- Job: one stands at each end of a drone's upright battery, steers it as it is lowered by hand, and carries a spring catch.
- Datum: middle of the battery in plan, mid-height of the frame's beams.
- Battery: 290 mm long (x) by 140 mm wide, 13.5 kg; its straight sides reach down to z = −204 mm. It hangs on the beams, not on the guide. It may arrive 10 mm off to one side. From z = 48 to 76 mm a rim stands out 6 mm beyond each end of the battery.
- Beams: two, 60 mm high, with facing sides 151 mm apart. M6 bolts pass through them at x = 162 mm, z = ±15 mm.
- Side rail: its face is at x = 215 mm.
- Catch: a 10 mm square bolt crosses toward the battery at z = 10 mm. Its case sits on two M4 studs, 18 mm to each side.
- Load: 200 N on each catch if the battery tries to lift at 3 g.
- Outdoors, wet. 800 a year.

The guide has to bridge two beams and give the battery a smooth wall, and a channel does both. I cut it from 2 mm 5052 by laser and bend it. That alloy takes the bends without cracking.

The web stands at x = 146.5 mm, 1.5 mm clear of the pack, and runs down to z = −190 mm. Its flanges turn away from the battery, are 151 mm apart over their outsides and bolt flat to the beams.

Above the beams the web leans out at 30° for 20 mm, so its tip is 10 mm further out and catches a pack that comes down off line. This flare is 120 mm wide and bends at z = 36 mm. The flanges stop at z = 30, so the two sets of bends never meet.

A 12 mm square window passes the catch bolt with 1 mm round it, and the stud holes are reamed. Four large windows lighten the web.

The part in CadQuery (millimetres):

```python
"""Battery guide. An upright channel; its flared top leads the battery in, and it carries a catch.
x = 0 is the web's face toward the battery, 146.5 mm from the battery's middle, and x points away from the battery; y and z are from the brief's datum."""

import math
import cadquery as cq

RAIL_W = 25
RAIL_H = 60
CROSS_Y = 345.5
CROSS_BOLT_X, CROSS_BOLT_Z = 162, 15
MID_Y, MID_T = -176, 12
GUIDE_X, GUIDE_T, GUIDE_BOTTOM, GUIDE_FLANGE = 146.5, 2, -190, 28
FLARE_Z, FLARE_L, FLARE_HALF, FLARE_ANGLE = 36, 20, 60, 30
CATCH_Z = 10
CATCH_BOLT = 10
CATCH_STUD_D = 4
CATCH_STUD_YS = (-18, 18)
CLEAR = {3: 3.4, 4: 4.5, 5: 5.5, 6: 6.6, 8: 9}


def prism(points, plane, length):
    """A straight-sided solid on a named plane."""
    return cq.Workplane(plane).polyline(points).close().extrude(length)


GUIDE_HALF = (CROSS_Y - RAIL_W / 2 + MID_Y - MID_T / 2) / 2
# y, z and corner radius
GUIDE_WINDOWS = [[(-52, -20, 4), (52, -20, 4), (0, -88, 6)], [(-52, -170, 6), (52, -170, 6), (0, -104, 6)],
                 [(-58, -40, 5), (-14, -96, 5), (-58, -152, 5)], [(58, -40, 5), (14, -96, 5), (58, -152, 5)]]
CATCH_WINDOW = [(s * (CATCH_BOLT / 2 + 1), CATCH_Z + t * (CATCH_BOLT / 2 + 1), 1) for s, t in ((-1, -1), (1, -1), (1, 1), (-1, 1))]

t, half, lean = GUIDE_T, GUIDE_HALF, math.radians(FLARE_ANGLE)
tip = (FLARE_L * math.sin(lean), FLARE_Z + FLARE_L * math.cos(lean))

channel = (
    prism([(0, -half), (GUIDE_FLANGE, -half), (GUIDE_FLANGE, t - half), (t, t - half),
           (t, half - t), (GUIDE_FLANGE, half - t), (GUIDE_FLANGE, half), (0, half)],
          "XY", RAIL_H / 2 - GUIDE_BOTTOM)
    .edges("|Z").edges(">>X[1]").fillet(t)
    .edges("|Z").edges("<X").fillet(2 * t)
    .translate((0, 0, GUIDE_BOTTOM))
)

bend_z = FLARE_Z - t * math.tan(lean / 2)
flare = (
    prism([(0, RAIL_H / 2), (t, RAIL_H / 2), (t, bend_z),
           (tip[0] + t * math.cos(lean), tip[1] - t * math.sin(lean)), tip, (0, FLARE_Z)],
          "XZ", 2 * FLARE_HALF)
    .translate((0, FLARE_HALF, 0))
    .edges(cq.selectors.NearestToPointSelector((t, 0, bend_z))).fillet(t)
    .edges(cq.selectors.NearestToPointSelector((0, 0, FLARE_Z))).fillet(2 * t)
)

guide = channel.union(flare)

for window in (*GUIDE_WINDOWS, CATCH_WINDOW):
    opening = prism([(y, z) for y, z, _ in window], "YZ", t)
    for y, z, radius in window:
        opening = opening.edges(cq.selectors.NearestToPointSelector((t / 2, y, z))).fillet(radius)
    guide = guide.cut(opening)

stud_holes = (
    cq.Workplane("YZ")
    .pushPoints([(y, CATCH_Z) for y in CATCH_STUD_YS])
    .circle(CATCH_STUD_D / 2)
    .extrude(t)
)
cross_holes = (
    cq.Workplane("XZ", origin=(0, half, 0))
    .pushPoints([(CROSS_BOLT_X - GUIDE_X, z) for z in (-CROSS_BOLT_Z, CROSS_BOLT_Z)])
    .circle(CLEAR[6] / 2)
    .extrude(2 * half)
)

result = guide.cut(stud_holes).cut(cross_holes)
```
